Wetted lower end of a dispensing valve for adhesives and ketones at 5 bar. Heights in mm from this part's underside.
- A cylinder's flat steel face lies at 20, with a recess 12.6 across and 1.4 deep. The outer bead of a rubber ring sits there and must be kept from slipping inward.
- A centring ring, bore 13.8, outside 24, fills 15 to 20.
- Two M3 × 20 screws, 8.6 off axis on opposite sides, need 3 of thread above 20.
- A plastic nose closes the outlet with up to 60 N: ball end 4.5 across, centre at 14.68 when shut, body 6.8 across, lift 0.6.
- An R 1/8 taper fitting enters 6.5 from the side, a quarter turn from the screws.
- The outlet is an ISO 80369-7 male Luer cone. The needle hub's mouth sits 5 above its tip, and a G 1/8 nut reaching 7 above that mouth draws the hub up.
- 2,000 a year.

I turn it from stainless 316 bar, which stands the adhesives and the flushing. Seat, lip and register are cut in one chucking, so the ball lands true. The register is 13.75 mm across and ends at 20, steel on steel. A lip 9.8 mm across and 0.3 mm high on it keeps the rubber bead in.

The seat is a 90 degree cone with its apex at 11.5. The ball touches it on a 3.2 mm circle. A 2 mm passage, tilted 20 degrees, can be drilled through the cone's mouth into the inlet. It breaks out at least 2.5 mm from the axis, clear of the sealing circle.

The inlet at 9 has a milled flat and 8.1 mm of thread. Its 9.5 mm depth leaves 1.7 mm of wall to the outlet bore. The screw heads sit in pockets with their seats at 3.1, so 3.1 mm of thread engages. The stub carries the G 1/8 thread down to 7.5 below the underside, with the Luer cone from there to 15.

CAD program (FreeCAD, mm):

```python
"""Head."""

import FreeCAD as App
import Part
from FreeCAD import Vector
from math import cos, radians, sin, tan

EDGE = 0.3  # broken edges
M3_CLEAR = 3.4
G18 = 9.73
G18_CORE = 8.8
HEAD_D, HEAD_H, HEAD_ROUND = 27, 15, 1.5
HEAD_FOOT_D, HEAD_SLOPE = 12, 20
FLAT_AT, INLET_Z, INLET_MOUTH = 12.3, 9, 10.3
INLET_DEPTH, INLET_THREAD = 9.5, 8.1  # takes 6.5 of a fitting: an R 1/8 taper, or a G 1/8 stud less its seal ring
REGISTER_D, REGISTER_PLAY = 13.8, 0.05  # centred in the rim's bore; carries the diaphragm and bears on the cylinder, steel on steel
LIP_D, LIP_H = 9.8, 0.3  # on the register: keeps the diaphragm's outer bead in
CHAMBER_D, SEAT_APEX = 9, 11.5  # the chamber ends in the 90 degree seat
OUTLET_D, LUER_BORE = 2.2, 2  # stepped bore below the seat
PASSAGE_D, PASSAGE_AT, PASSAGE_TILT, PASSAGE_L = 2, 3.3, 20, 3  # from the seat to the inlet
NECK_D, NECK_L = 8.4, 1.3
RUN_OUT = (G18 - NECK_D) / 2
STUB_L = 7.5
LUER_TIP_D, LUER_TAPER, LUER_END = 3.96, 0.06, 15  # ISO 80369-7 male Luer cone
SCREW_AT, SCREW_SEAT, SCREW_POCKET_D = 8.6, 3.1, 6
SCREWS = [(0, -SCREW_AT), (0, SCREW_AT)]
RIM_H = 4
SPIGOT_H = 1
GLAND_Z = HEAD_H + RIM_H + SPIGOT_H  # the register seats on the cylinder here
LIP_Z = GLAND_Z + LIP_H


def chamfer(point, back, ahead, size):
    """Ends of a chamfer at a point, given the unit vectors to its neighbours."""
    return [point + back * size, point + ahead * size]


def fillet(point, back, ahead, size):
    """Start, middle and end of a fillet at a point, given the unit vectors to its neighbours."""
    half = back.getAngle(ahead) / 2
    inward = (back + ahead).normalize()
    setback = size / tan(half)
    return [point + back * setback, point + inward * (size / sin(half) - size), point + ahead * setback]


def section(*corners):
    """Half section through corners (radius, height), or (radius, height, chamfer or fillet, size)."""
    points = [Vector(corner[0], 0, corner[1]) for corner in corners]
    turns = []
    for i, corner in enumerate(corners):
        point = points[i]
        if len(corner) == 4:
            finish, size = corner[2:]
            back = (points[i - 1] - point).normalize()
            ahead = (points[(i + 1) % len(points)] - point).normalize()
            turns.append(finish(point, back, ahead, size))
        else:
            turns.append([point])
    edges = []
    for i, turn in enumerate(turns):
        edges.append(Part.LineSegment(turns[i - 1][-1], turn[0]).toShape())
        if len(turn) == 2:
            edges.append(Part.LineSegment(*turn).toShape())
        elif len(turn) == 3:
            edges.append(Part.Arc(*turn).toShape())
    return Part.Face(Part.Wire(edges))


def luer_r(depth):
    """Radius of the Luer cone at a depth below the head."""
    return (LUER_TIP_D + LUER_TAPER * (LUER_END - depth)) / 2


def passage():
    """Mouth of the slanted passage on the seat cone, facing out of the hole."""
    tilt = radians(PASSAGE_TILT)
    return Vector(-PASSAGE_AT, 0, SEAT_APEX + PASSAGE_AT), Vector(sin(tilt), 0, cos(tilt))


r, mouth, bore = HEAD_D / 2, CHAMBER_D / 2, OUTLET_D / 2
register, lip = (REGISTER_D - REGISTER_PLAY) / 2, LIP_D / 2
rise = (r - HEAD_FOOT_D / 2) * tan(radians(HEAD_SLOPE))

head = section(
    (LUER_BORE / 2, -LUER_END), (luer_r(LUER_END), -LUER_END, fillet, EDGE), (luer_r(STUB_L), -STUB_L),
    (G18 / 2, -STUB_L, chamfer, RUN_OUT), (G18 / 2, -NECK_L - RUN_OUT), (NECK_D / 2, -NECK_L), (NECK_D / 2, 0),
    (HEAD_FOOT_D / 2, 0), (r, rise, fillet, HEAD_ROUND), (r, HEAD_H, fillet, HEAD_ROUND),
    (register, HEAD_H), (register, GLAND_Z), (lip + LIP_H, GLAND_Z),
    (lip, LIP_Z, fillet, EDGE), (mouth, LIP_Z, chamfer, EDGE / 2), (mouth, SEAT_APEX + mouth),
    (bore, SEAT_APEX + bore), (bore, 0), (LUER_BORE / 2, 0),
).revolve(Vector(0, 0, 0), Vector(0, 0, 1), 360)

# flat on the side, with the blind tapped inlet
flat = Part.makeBox(HEAD_D, 2 * HEAD_D, 4 * HEAD_D, Vector(-FLAT_AT - HEAD_D, -HEAD_D, -2 * HEAD_D))
head = head.cut(flat)
inlet, inward = Vector(-FLAT_AT, 0, INLET_Z), Vector(1, 0, 0)
head = head.cut(Part.makeCylinder(G18_CORE / 2, INLET_DEPTH, inlet, inward))
head = head.cut(Part.makeCylinder(G18 / 2, INLET_THREAD, inlet, inward))
head = head.cut(Part.makeCone(INLET_MOUTH / 2, G18 / 2, (INLET_MOUTH - G18) / 2, inlet, inward))

start, out = passage()
head = head.cut(Part.makeCylinder(PASSAGE_D / 2, 2 * PASSAGE_L, start - out * PASSAGE_L, out))

# screw holes and the pockets for their heads
for x, y in SCREWS:
    head = head.cut(Part.makeCylinder(M3_CLEAR / 2, GLAND_Z, Vector(x, y, 0)))
    head = head.cut(Part.makeCylinder(SCREW_POCKET_D / 2, SCREW_SEAT, Vector(x, y, 0)))

result = head.removeSplitter()
Part.show(result)
```
